A slim vacuum nozzle is built in two pieces, and this is the upper one, which snaps on the spindle. Its top face, the datum, meets a 7.6 mm nut with a key 1.56 mm wide hanging 1 mm down; a 4.48 mm spigot enters to −2.85, followed by an O-ring of 0.8 mm cord in a 2.5 mm groove to −3.95 and a 3.7 mm lip to −4.45, and a split ring of 0.3 mm wire, 4.26 mm inside when free, must hang with its top at −1.3. The lower piece begins at −4.6 with a face 7.6 mm across and a seat 5 mm in diameter and 2.1 deep, with a 0.3 mm lead-in. Vacuum passes through, 10 N pulls and 14 N pushes; 600 a year, at 8 mm pitch.

The job is a stepped sleeve, turned from 6061 aluminium.

From above come a 4.5 mm socket, then a 3.8 mm seal bore to −4.55, which leaves 0.65 mm for the O-ring. The wire ring sits in a groove 5.14 mm across, with room for the 5.08 mm it reaches over the spigot. Two slots open that groove sideways, and a flared 1.59 mm notch takes the key.

The lower joint must be tight and is never opened, so I bond it. A 4.96 mm spigot, 1.9 long, enters the 5 mm seat and stops on the face at −4.6. Its 1.6 mm of full diameter, less the seat's 0.3 mm lead-in, gives 20 mm² of bond, so 10 N is 0.5 MPa.

The wall is thinnest where the seal bore ends above this spigot: (4.96 − 3.8) / 2 = 0.58 mm, enough for these forces. A 1.5 mm bore carries the vacuum on. A shallow groove runs round the outside.

The model, in CadQuery:

```python
"""Taper socket."""

import cadquery as cq

LEAD, EDGE = 0.3, 0.15  # lead-in chamfer, edge break
SLIM_D = 7.6
WIDE_D = 11
CORE_BORE = 1.5
SLIM_SOCKET = 4.5
WIDE_SOCKET = 8.5
SOCKET_L = 2.9
SEAL_BORE = 3.8
SEAL_BORE_L = 4.55
RING_GROOVE_H = {SLIM_SOCKET: 0.5, WIDE_SOCKET: 0.8}
WIRE_ROOM = 0.32
TAPER_LATCH = 1.3
WINDOW_W = 0.5
WINDOW_Y = 1.55
NOTCH_W = 1.59
NOTCH_L = 2
NOTCH_FLARE = 0.2
TAPER_SOCKET_L, TAPER_GROOVE_D, TAPER_GROOVE_Z, TAPER_GROOVE_W = 4.6, 7, 3.25, 0.8
CONE_SPIGOT_D = 4.96
CONE_SPIGOT_L = 1.9


def turned(*corners):
    """A round piece, from the corners of its half section as (diameter, z)."""
    return cq.Workplane("XZ").polyline([(d / 2, z) for d, z in corners]).close().revolve(360, (0, 0), (0, 1))


def band(inner, outer, z, width):
    """A groove or plain ring, from z upward."""
    return turned((inner, z), (outer, z), (outer, z + width), (inner, z + width))


def ring_room(socket):
    """The groove in which the spring ring opens over the spigot's bead."""
    return socket + 2 * WIRE_ROOM


def coupling(d, socket, latch):
    """What the one-touch coupling takes out of a nozzle: socket, seal bore, groove for the spring ring, two windows and the key's notch."""
    bores = turned(
        (0, 0),
        (socket + 2 * LEAD, 0),
        (socket, -LEAD),
        (socket, -SOCKET_L),
        (SEAL_BORE + 2 * EDGE, -SOCKET_L),
        (SEAL_BORE, -SOCKET_L - EDGE),
        (SEAL_BORE, -SEAL_BORE_L),
        (0, -SEAL_BORE_L),
    )
    ring_groove = band(0, ring_room(socket), -latch - WINDOW_W, RING_GROOVE_H[socket])
    windows = (
        cq.Workplane("XY", origin=(0, 0, -latch))
        .rarray(1, 2 * WINDOW_Y + d, 1, 2)
        .rect(2 * d, d)
        .extrude(-WINDOW_W)
    )
    notch = cq.Workplane("YZ").slot2D(2 * NOTCH_L, NOTCH_W, 90).extrude(d)
    flare = cq.Workplane("YZ").polygon(4, NOTCH_W + 2 * NOTCH_FLARE).extrude(d)
    return bores.union(ring_groove).union(windows).union(notch).union(flare)


end = -TAPER_SOCKET_L - CONE_SPIGOT_L
result = (
    turned(
        (CORE_BORE, 0),
        (SLIM_D - 2 * EDGE, 0),
        (SLIM_D, -EDGE),
        (SLIM_D, -TAPER_SOCKET_L),
        (CONE_SPIGOT_D, -TAPER_SOCKET_L),
        (CONE_SPIGOT_D, end + LEAD),
        (CONE_SPIGOT_D - LEAD, end),
        (CORE_BORE, end),
    )
    .cut(band(TAPER_GROOVE_D, WIDE_D, -TAPER_GROOVE_Z - TAPER_GROOVE_W, TAPER_GROOVE_W))
    .cut(coupling(SLIM_D, SLIM_SOCKET, TAPER_LATCH))
)
```
